- Function: close a small tilting camera housing from behind, hold the module forward, and carry the housing on its tilt axis.
- Datum: tilt axis at mid-width; "ahead" is toward the lens.
- Front half: joins on the plane through the axis; 19.4 x 15.6 mm outside, 1.1 mm wall, ABS. It has two 1.4 mm sockets, 7 mm each side of the centre, from 5 to 8 mm ahead. Each side wall is notched at the joint: a half-round 4.1 mm in diameter on the axis, and above it a notch 1.15 mm deep that reaches 4.95 mm above the axis.
- Camera module: rear face 5.8 mm ahead. Its flat cable leaves rearward; the cable's end is 12.5 mm wide.
- Side supports: faces at 10.1 mm from the centre, with blind sockets about 4.15 mm in diameter to 15.9 mm. Each has a quarter-round stop pocket, 5.15 mm in radius and 1.6 mm deep, running from straight up to straight ahead.
- Friction comes from a rubber ring in each socket, 2.5 mm bore and 1 mm cord.
- A wall stands 10.5 mm behind the axis.
- Quantity: 100,000 a year.

The front half is ABS, so this one is too, and solvent cement joins them. Moulding the axles in one piece with the shell saves two pins and keeps them in line.

Each axle is 4 mm thick to 14.5 mm from the centre, then steps to 2.5 mm up to 15.7 mm. The step leaves a seat for the ring. An upright key, 2.2 mm wide and 4.85 mm high, meets the two ends of the pocket and so limits the tilt to 90°.

The shell reaches 6.5 mm behind the axis and slopes in above and below, which keeps its corners away from the wall as it turns.

Two long posts end in 1.3 mm pegs that align the halves while the cement sets. A rib 5 mm wide runs forward to 5.8 mm and backs the module. The cable's wide end passes a slot 13 mm wide and 1.2 mm high.

The part in FreeCAD (millimetres):

```python
"""Camera back."""

import FreeCAD as App
import Part
from FreeCAD import Vector
from math import cos, radians, sqrt, tan

HEAD_WALL = 1.1
DRAFT = tan(radians(0.6))
FLEX_END = 13
HEAD_W = 19.4
HEAD_H = 15.6
HEAD_CORNER = 3.2
HEAD_BACK = 6.5
MODULE, MODULE_AT = (9, 3), 8.8
STUB_D, STUB_X, RING_D, RING_CORD = 4, 15.7, 2.5, 1
STOP_KEY, HEAD_PEG_X, HEAD_PEG_D = (2.2, 4.9), 7, 1.4
CHEEK_X = (10.1, 12.8)


def head_section(y, by, shrink=0):
    """The head's rounded octagon at y, drawn in by so much."""
    w, h = HEAD_W / 2 - by, HEAD_H / 2 - shrink - by
    c = HEAD_CORNER - by * (2 - sqrt(2))
    r = max(2.2 - by, 0.6)
    half = [(w - c, -h), (w, c - h), (w, h - c), (w - c, h)]
    points = [Vector(x, y, z) for x, z in half + [(-x, z) for x, z in reversed(half)]]

    # Each corner turns by 45 degrees
    reach = r * tan(radians(22.5))
    depth = r / cos(radians(22.5)) - r
    bends = []
    for k, p in enumerate(points):
        u = (points[k - 1] - p).normalize()
        v = (points[(k + 1) % len(points)] - p).normalize()
        bends.append((p + u * reach, p + (u + v).normalize() * depth, p + v * reach))

    edges = []
    for bend, following in zip(bends, bends[1:] + bends[:1]):
        edges.append(Part.LineSegment(bend[2], following[0]).toShape())
        edges.append(Part.Arc(*following).toShape())
    return Part.Wire(edges)


def head_back_body(wall=0):
    rows = [(0, 0), (2.5, 0.5), (HEAD_BACK - wall, 3 - 0.42 * wall)]
    return Part.makeLoft([head_section(y, wall + 0.03 * y, shrink) for y, shrink in rows], True, True)


def make_camera_back():
    inner = HEAD_W / 2 - HEAD_WALL
    back = head_back_body().cut(head_back_body(HEAD_WALL))
    parts = []
    for side in (1, -1):
        out = Vector(side, 0, 0)
        start = inner + 0.1
        parts.append(Part.makeCylinder(STUB_D / 2, STUB_X - RING_CORD - 0.2 - start, out * start, out))
        parts.append(Part.makeCylinder(RING_D / 2, 2, out * (STUB_X - 2), out))
        end = CHEEK_X[1] - HEAD_WALL - 0.2
        parts.append(Part.makeBox(end - start, STOP_KEY[0], STOP_KEY[1] - 0.05,
                                  Vector(min(side * start, side * end), -STOP_KEY[0] / 2, 0)))

    # Pegs that locate the cemented halves, and a rib that holds the module forward
    root = HEAD_BACK - 0.4
    forward = Vector(0, -1, 0)
    for x in (HEAD_PEG_X, -HEAD_PEG_X):
        r = (HEAD_PEG_D + 0.7) / 2
        high = root + 5
        parts.append(Part.makeCone(r + DRAFT * high, r, high, Vector(x, root, 0), forward))
        parts.append(Part.makeCylinder((HEAD_PEG_D - 0.1) / 2, 3, Vector(x, -4.5, 0), forward))
    tip = MODULE[1] - MODULE_AT
    grow = DRAFT * (root - tip)
    parts.append(Part.makeWedge(-2.5, tip, -1.5, -1.5 - grow, -2.5 - grow,
                                2.5, root, -0.3, -0.3 + grow, 2.5 + grow))
    back = back.multiFuse(parts).removeSplitter()

    slot = Part.makeBox(FLEX_END, 2.5, 1.2, Vector(-FLEX_END / 2, HEAD_BACK - 1.5, 1.3))
    return back.cut(slot).removeSplitter()


result = make_camera_back()
Part.show(result)
```
